The lid is the visible top of a round robot vacuum and hides the screws and openings of its deck. Datum: body centre on the deck's upper face, nose toward -x.

- Recess: radius 161.6, with a rim 2 high round the rear half. In front, the bumper's lip comes to 161.8 from the centre when pushed in. The rim has two notches 7.3 wide, out to radius 162.7, at 81 degrees to each side of the tail.
- Turret at x = -52: 75 diameter; its flange, 79.2 diameter, lies 2.2 below the datum in a deck opening of 81.6.
- Button pad at x = -130: 23 x 48 with fully round ends (long way across), top at +3, to lie flush. Its flange, 26 x 51 x 1.2, must be held down.
- Deck slots 8.6 x 2.8 with outer faces at (-114, ±103.15) and (122, ±95.15). An edge to catch on lies 7.5 below the datum; free depth 11.5.
- The lidar looks out from +6 upward.
- It must come off for service undamaged.
- 50,000 a year, glossy white.

The pad's top sets the lid's thickness at 3 mm, which stays below the lidar's view. A polished mould in PC-ABS gives the gloss, and the blend is tough enough for snap hooks.

Four hooks, 8 wide and 1.4 thick, go through the deck's slots. Each barb stands out 0.6, of which 0.45 has to bend away over about 8.2 mm: 1.5 x 1.4 x 0.45 / 8.2² = 1.4% strain. The barbs slope on both sides, so a firm pull frees them; a lifter in the mould releases each one.

Two tabs, 7 wide, sit in the rim's notches. They stop the lid from turning and are the place to prise. A plain tab would fail at that: it lies flat on its notch's floor and ends 0.1 from its wall, so no blade gets under. So each tab has a gap 4 wide through its middle, back to the lid's edge at radius 161, which leaves 1.7 for a small screwdriver, and behind it a hollow 4 wide, 1 high and 2 deep in the lid's underside. A blade 3 wide and 0.5 thick goes down the gap, leans on the rim and lifts the lid by the hollow's roof.

Round the turret a collar reaches 2 mm down, to 0.2 above the flange, and covers its edge. It leaves 1.3 to the turret's wall. Under the button opening a pocket 1.2 deep traps the pad's flange, so the pad needs no screws.

The part in build123d (millimetres):

```python
"""Lid. Its four barbs slope both ways, so that a firm pull frees them. Heights count from the floor: the deck's upper face is at z = 74"""

import math
from build123d import *

SIDES = (-1, 1)  # left, right
RING_TOP = 76
DECK_TOP = 74
LID_TOP = 77
LID_R = 161
LID_TAB_ANGLE, LID_TAB_W = 81, 7
PRY_W, PRY_H, PRY_DEPTH = 4, 1, 2  # for a screwdriver: the gap through each tab, and the hollow behind it
LID_HOOKS = [(x, s * y) for x, y in ((-114, 103), (122, 95)) for s in SIDES]
HOOK_W, HOOK_T, HOOK_BARB, HOOK_CATCH = 8, 1.4, 0.6, 66.5
TURRET_X = -52
TURRET_WELL_R = 39.5
TURRET_FLANGE_TOP = 71.8
PAD_X, PAD_W, PAD_L = -130, 23, 48
PAD_FLANGE = 1.2


def polar(r, angle, about=(0, 0)):
    return about[0] + r * math.cos(math.radians(angle)), about[1] + r * math.sin(math.radians(angle))


def bearing_to(start, end):
    return math.degrees(math.atan2(end[1] - start[1], end[0] - start[0]))


def outline(points, r=0):
    """A polygon. A third number in a point, or r, rounds that corner."""
    face = Face(Wire.make_polygon([p[:2] for p in points]))
    for p in points:
        if radius := p[2] if len(p) > 2 else r:
            face = face.fillet_2d(radius, [face.vertices().sort_by_distance((*p[:2], 0))[0]])
    return face


def rect(x0, x1, y0, y1, r=0):
    (x0, x1), (y0, y1) = sorted((x0, x1)), sorted((y0, y1))
    return outline([(x0, y0), (x1, y0), (x1, y1), (x0, y1)], r)


def disc(d, at=(0, 0)):
    return Face(Wire.make_circle(d / 2, Plane((*at, 0))))


def lobes(*circles):
    """The taut outline round circles (centre, radius), given anticlockwise."""
    normals = [bearing_to(a, b) - math.degrees(math.acos((ra - rb) / math.dist(a, b))) for (a, ra), (b, rb) in zip(circles, circles[1:] + circles[:1])]
    edges = []
    for k, (centre, r) in enumerate(circles):
        start, end, (ahead, r_ahead) = normals[k - 1], normals[k], circles[(k + 1) % len(circles)]
        edges.append(Edge.make_three_point_arc(polar(r, start, centre), polar(r, start + (end - start) % 360 / 2, centre), polar(r, end, centre)))
        edges.append(Edge.make_line(polar(r, end, centre), polar(r_ahead, end, ahead)))
    return Face(Wire(edges))


def stadium(length, width, at=(0, 0)):
    return lobes(*[((at[0] + s * (length - width) / 2, at[1]), width / 2) for s in SIDES])


def prism(sketch, z0, z1):
    return Solid.extrude(Pos(Z=z0) * sketch, (0, 0, z1 - z0))


def along_x(sketch, x0, x1):
    """Extrudes a sketch in (y, z)."""
    return Plane.YZ * prism(sketch, x0, x1)


def pins(places, d, z0, z1):
    return [prism(disc(d, at), z0, z1) for at in places]


def turned(profile, start=0, angle=360):
    """Revolves a profile in (r, z) about z."""
    return Rot(Z=start) * Solid.revolve(Plane.XZ * outline(profile), angle, Axis.Z)


def cut(solids):
    add(solids, mode=Mode.SUBTRACT)


def lid_tabs():
    """Each in two halves, with the screwdriver's gap between them."""
    return [Rot(Z=s * LID_TAB_ANGLE) * prism(rect(LID_R - 2, LID_R + 1.6, half * PRY_W / 2, half * LID_TAB_W / 2), DECK_TOP, RING_TOP + 0.1) for s in SIDES for half in SIDES]


def pad_outline(by=0):
    return Rot(Z=90) * stadium(PAD_L + 2 * by, PAD_W + 2 * by)


skirt = TURRET_FLANGE_TOP + 0.2
with BuildPart() as lid:
    add(turned([(0, DECK_TOP), (LID_R, DECK_TOP), (LID_R - 0.03, LID_TOP - 0.7), (LID_R - 0.3, LID_TOP - 0.2), (LID_R - 0.9, LID_TOP), (0, LID_TOP)]))
    add([*lid_tabs(), *pins([(TURRET_X, 0)], 2 * TURRET_WELL_R + 1.8, skirt, DECK_TOP)])
    cut([Pos(TURRET_X) * turned([(0, skirt), (TURRET_WELL_R - 0.7, skirt), (TURRET_WELL_R - 0.6, LID_TOP - 0.8), (TURRET_WELL_R + 0.2, LID_TOP), (0, LID_TOP)]),
         Pos(PAD_X) * prism(pad_outline(0.2), DECK_TOP, LID_TOP), Pos(PAD_X) * prism(pad_outline(1.8), DECK_TOP, DECK_TOP + PAD_FLANGE),
         *[Rot(Z=s * LID_TAB_ANGLE) * prism(rect(LID_R - PRY_DEPTH, LID_R + 1, -PRY_W / 2, PRY_W / 2), DECK_TOP, DECK_TOP + PRY_H) for s in SIDES]])  # hollows to prise at
    barb = HOOK_CATCH - HOOK_BARB
    hook = [(0, DECK_TOP), (0, HOOK_CATCH), (HOOK_BARB, barb), (HOOK_BARB, barb - 0.3), (-0.4, barb - 2.3), (0.2 - HOOK_T, barb - 2.3), (-HOOK_T, DECK_TOP)]
    add([along_x(outline([(y + math.copysign(1, y) * u, z) for u, z in hook]), x - HOOK_W / 2, x + HOOK_W / 2) for x, y in LID_HOOKS])

result = lid.part
```
